A centrifugal filter presses its sample through thin membranes. This part backs one membrane and drains it; a million are needed a year. Heights are from the filter's foot, depths from the membrane's skin.
- Membrane: 0.25 thick, able to bridge 0.5 mm. Its open field is 8 wide, from a 45 degree tapered tip at height 5 up to 28.2. A 0.6 border round it must be sealed to this part and lie back under the surrounding resin, which is 0.95 deep.
- A clear ABS body is moulded round the part afterwards. It bears on the part's long sides along lines 8.5 apart; the middle of the back stays open.
- Pressure: 2.4 MPa at the bottom, 1.3 at the top.
- Filtrate must leave at the lowest point, also in rotors tilted 25 to 45 degrees either way, and trapped air at the top.
- Room: 10.5 wide, heights 0.7 to 29.5, 4 deep, less what the body's round outside cuts off at the back corners. The body is 13.8 across at the foot and 14 at height 28; its axis lies 1.15 in front of the membrane's skin at the foot and 2.9 at height 28.

Injection moulded ABS, because it has to fuse with the ABS body.

The face under the membrane has seven grooves, 0.4 wide and 0.3 deep, with lands of 0.45 between them. A gutter runs round them, 0.5 wide, the most that the membrane can bridge. Three 1 mm outlets sit at the tapered tip, one in the middle and one to each side for tilted rotors, with a bleed hole at the top. All open in the gutter's floor, where their larger diameter is out of the membrane's reach.

A 45 degree bevel round the field runs down to the 0.95 level, and the membrane's border lies back on it under the resin. The back is 6.3 wide with 45 degree flanks for the body to hook over.

Under the field the plate is 3.1 thick at the tip and 2.3 at the top, following the pressure. Near the top 2.0 is left between groove and flute: 1.5 MPa over 8.5 mm gives 13.5 N mm per mm and 20 MPa, half of ABS's yield.

The part in build123d (millimetres):

```python
"""Support plate: y up from the filter's foot, z outward from the membrane's skin."""

from math import radians, sqrt, tan
from build123d import *

INSERT_L = 68
WINDOW_W, WINDOW_TOP, WINDOW_R = 8, 28.2, 1  # 2 x 1.75 cm2
SILL_Z, SILL_R = 5, 1.5  # the window tapers to a round tip, the dead stop: 0.1 mL upright, 0.03 or more at 25 degrees
MEMBRANE_T = 0.25
BEVEL = 45
COVER = 0.95
PLATE_W, PLATE_Z, PLATE_L, PLATE_R, PLATE_DRAFT = 9.6, 1.2, 27.8, 1, 1
PLATE_T, PLATE_WEDGE = 3.5, 2  # thickest at the foot, where the pressure is highest
BACK_W, BACK_Z, BACK_L = 6.3, 3, 25.5  # the open, fluted back; the body grips the 45 degree flanks beside it
FLUTES, FLUTE_PITCH, FLUTE_R, FLUTE_DEPTH, FLUTE_SET = 9, 0.65, 0.3, 0.12, 0.3
GROOVES, GROOVE_PITCH, GROOVE_W, GROOVE_DEPTH = 7, 0.85, 0.4, 0.3
GUTTER_W, GUTTER_SET = 0.5, 0.3  # runs round inside the window, narrow enough for the membrane to span
OUTLET_D, OUTLET_X = 1, 2.6  # one outlet at the tip, and one each side for angle rotors
APEX_Z = SILL_Z - SILL_R * (sqrt(2) - 1)  # where the window's tapered sides would meet
GUTTER = GUTTER_SET + GUTTER_W / 2  # its middle, from the window's edge
OUTLETS = [(0, SILL_Z + GUTTER), *[(x, APEX_Z + OUTLET_X + GUTTER * sqrt(2)) for x in (-OUTLET_X, OUTLET_X)]]
BACK = Pos(0, 0, PLATE_T) * Rot(-PLATE_WEDGE, 0, 0)


def slope(angle):
    return tan(radians(angle))


def corner(sketch, x, y):
    return sketch.vertices().sort_by_distance((x, y, 0))[0]


def window(grow=0):
    """The outline of a membrane's open field, grown all round."""
    half, apex, top = WINDOW_W / 2 + grow, APEX_Z - grow * sqrt(2), WINDOW_TOP + grow
    with BuildSketch() as outline:
        Polygon((0, apex), (half, apex + half), (half, top), (-half, top), (-half, apex + half), align=None)
        fillet(corner(outline, 0, apex), SILL_R + grow)
        fillet([corner(outline, x, y) for x in (-half, half) for y in (apex + half, top)], WINDOW_R + grow)
    return outline.sketch


def pad(face_z):
    """The window raised on bevelled sides, from the plate's front to face_z."""
    with BuildPart() as raised:
        with BuildSketch(Plane.XY.offset(COVER)):
            add(window((COVER - face_z) / slope(BEVEL)))
        extrude(amount=face_z - COVER, taper=90 - BEVEL)
    return raised.part


def plate_blank():
    """A support plate without its grooves, holes and flutes."""
    bed = pad(MEMBRANE_T)
    with BuildPart() as blank:
        with BuildSketch(Plane.XY.offset(COVER)):
            with Locations((0, PLATE_Z + PLATE_L / 2)):
                RectangleRounded(PLATE_W, PLATE_L, PLATE_R)
        extrude(amount=PLATE_T, taper=PLATE_DRAFT)
        with BuildSketch(Plane(BACK * Rot(90, 0, 0))):  # the back and its flanks
            Trapezoid(BACK_W + 2 * PLATE_T, PLATE_T, 45, align=(Align.CENTER, Align.MAX))
        extrude(amount=-INSERT_L, mode=Mode.INTERSECT)
        add(bed)
    return blank.part


blank, drained, island = plate_blank(), window(-GUTTER_SET), window(-GUTTER_SET - GUTTER_W)
with BuildPart() as plate:
    add(blank)
    with BuildSketch(Plane.XY.offset(MEMBRANE_T)):  # drain grooves
        with GridLocations(GROOVE_PITCH, 0, GROOVES, 1):
            Rectangle(GROOVE_W, 2 * WINDOW_TOP)
        add(drained, mode=Mode.INTERSECT)
    extrude(amount=GROOVE_DEPTH, mode=Mode.SUBTRACT)
    with BuildSketch(Plane.XY.offset(MEMBRANE_T)):  # the gutter
        add(drained)
        add(island, mode=Mode.SUBTRACT)
    extrude(amount=COVER - MEMBRANE_T, mode=Mode.SUBTRACT)
    with BuildSketch(Plane.XY.offset(COVER)):  # the outlets and the air bleed open in the gutter's floor
        with Locations(*OUTLETS, (0, WINDOW_TOP - GUTTER)):
            Circle(OUTLET_D / 2)
    extrude(amount=PLATE_T, mode=Mode.SUBTRACT)
    with BuildSketch(Plane(BACK * Pos(0, BACK_Z + FLUTE_SET, FLUTE_R - FLUTE_DEPTH) * Rot(-90, 0, 0))):  # flutes
        with GridLocations(FLUTE_PITCH, 0, FLUTES, 1):
            Circle(FLUTE_R)
    extrude(amount=BACK_L - 2 * FLUTE_SET, mode=Mode.SUBTRACT)

result = plate.part
```
